- Passes the thrust of a ball nut to the carriage above it.
- Datum: screw axis, at the contact face of the nut's flange.
- Nut: barrel 28 mm g6, 47 long; flange with 5.5 mm holes on a 38 mm circle, four of them at 45°.
- Carriage: flat seat 20.5 above the axis. It has two slots, 4.03 mm along the screw and 4.53 across, 33 mm behind the flange and 15 to each side. Four 5.5 mm holes for M5 screws from above stand 23 and 43 mm behind the flange, also 15 to each side.
- The unit must be free to shift sideways in those slots, then be locked from above.
- Guide blocks run alongside, 20.5 from the axis on both sides.
- Below, the base has a trough of 26 mm radius about the axis.
- Thrust: 2.1 kN at peak, 3.4 kN in a collision with the end stops.
- 600 a year.

Between the guide blocks there is 41 mm of width. The housing is 40 wide, which leaves 0.5 mm a side and covers the sideways shift of 0.25. It is milled from 6061-T6, with the bore and front face finished together.

- The bore is 28 H7 over the full 50 mm length, so it pilots the whole barrel.
- Beside the bore 6 mm of wall remains. The lower corners are cut by 4 mm, which keeps them about 1.6 mm clear of the trough.
- Two pressed 4 mm dowels stand in the carriage's slots and take the thrust direction. Four M5 screws from above lock the sideways position.
- Those screws start 23 mm behind the front face, beyond the ends of the four M5 threads for the nut's flange.
- The top edges have a 0.5 mm chamfer, to enter the carriage's seat cleanly.

The model, in CadQuery:

```python
"""Nut housing.

x runs back from the contact face of the nut's flange. Heights are measured from the base's underside, 40.5 below the screw's axis."""

import math
import cadquery as cq

PITCH = {3: 0.5, 4: 0.7, 5: 0.8, 6: 1.0}
DRILL_PAST = 2
REAM_STOCK = 0.2
DRILL_POINT = 0.3  # height of a 118 degree point, in diameters
LEAD_IN = 0.5  # chamfer at bores
MOUTH = 0.3  # chamfer at small holes
DOWEL_IN, DOWEL_PRESS = 7, 3.97  # pressed length, and the hole that it is pressed into
AXIS_Z = 40.5
CHANNEL_Z = 61
NUT_D = 28
NUT_PCD = 38
NUT_SCREWS = [(NUT_PCD / 2 * math.cos(a), AXIS_Z + NUT_PCD / 2 * math.sin(a)) for a in map(math.radians, (45, 135, 225, 315))]
HOUSING_L, HOUSING_W, HOUSING_UNDER_Z, HOUSING_CORNER = 50, 40, 22.5, 4
HOUSING_SCREWS = [(x, y) for x in (23, 43) for y in (-15, 15)]  # M5
HOUSING_DOWELS = [(33, -15), (33, 15)]
NUT_TAP, HOUSING_TAP = 11.5, 10.5


def top(z, points, tool):
    """The tool at places (x, y) on a face that looks up."""
    return cq.Workplane("XY", origin=(0, 0, z)).pushPoints(points).eachpoint(lambda loc: tool.moved(loc), True)


def front(x, points, tool):
    """The tool at places (y, z) on a face that looks toward -x, as the one under the nut's flange does."""
    return cq.Workplane("ZY", origin=(x, 0, 0)).pushPoints([(z, y) for y, z in points]).eachpoint(lambda loc: tool.moved(loc), True)


def drilled(mouth, d, depth):
    """A hole down from the origin: the half section of its mouth, then a drilled end."""
    section = [(0, 0), *mouth, (d / 2, -depth), (0, -depth - DRILL_POINT * d)]
    return cq.Workplane("XZ").polyline(section).close().revolve(360, (0, 0), (0, 1)).val()


def tapped(size, depth):
    drill = size - PITCH[size]
    return drilled([(size / 2, 0), (size / 2, -depth), (drill / 2, -depth)], drill, depth + DRILL_PAST)


def reamed(d, depth, past=DRILL_PAST):
    drill = round(d) - REAM_STOCK
    return drilled([(d / 2 + MOUTH, 0), (d / 2, -MOUTH), (d / 2, -depth), (drill / 2, -depth)], drill, depth + past)


def both_sides(half):
    """An outline from its half at +y, given from the bottom up."""
    return [*half, *[(-y, z) for y, z in reversed(half)]]


def housing_outline():
    side = HOUSING_W / 2
    return both_sides([(side - HOUSING_CORNER, HOUSING_UNDER_Z), (side, HOUSING_UNDER_Z + HOUSING_CORNER), (side, CHANNEL_Z - LEAD_IN), (side - LEAD_IN, CHANNEL_Z)])


housing = (
    cq.Workplane("YZ")
    .polyline(housing_outline())
    .close()
    .moveTo(0, AXIS_Z)
    .circle(NUT_D / 2)  # H7: it pilots the ball nut's g6 barrel
    .extrude(HOUSING_L)
    .faces("<X")
    .edges("%CIRCLE")
    .chamfer(LEAD_IN)
    .cut(front(0, NUT_SCREWS, tapped(5, NUT_TAP)))
    .cut(top(CHANNEL_Z, HOUSING_SCREWS, tapped(5, HOUSING_TAP)))
    .cut(top(CHANNEL_Z, HOUSING_DOWELS, reamed(DOWEL_PRESS, DOWEL_IN)))
)

result = housing
```
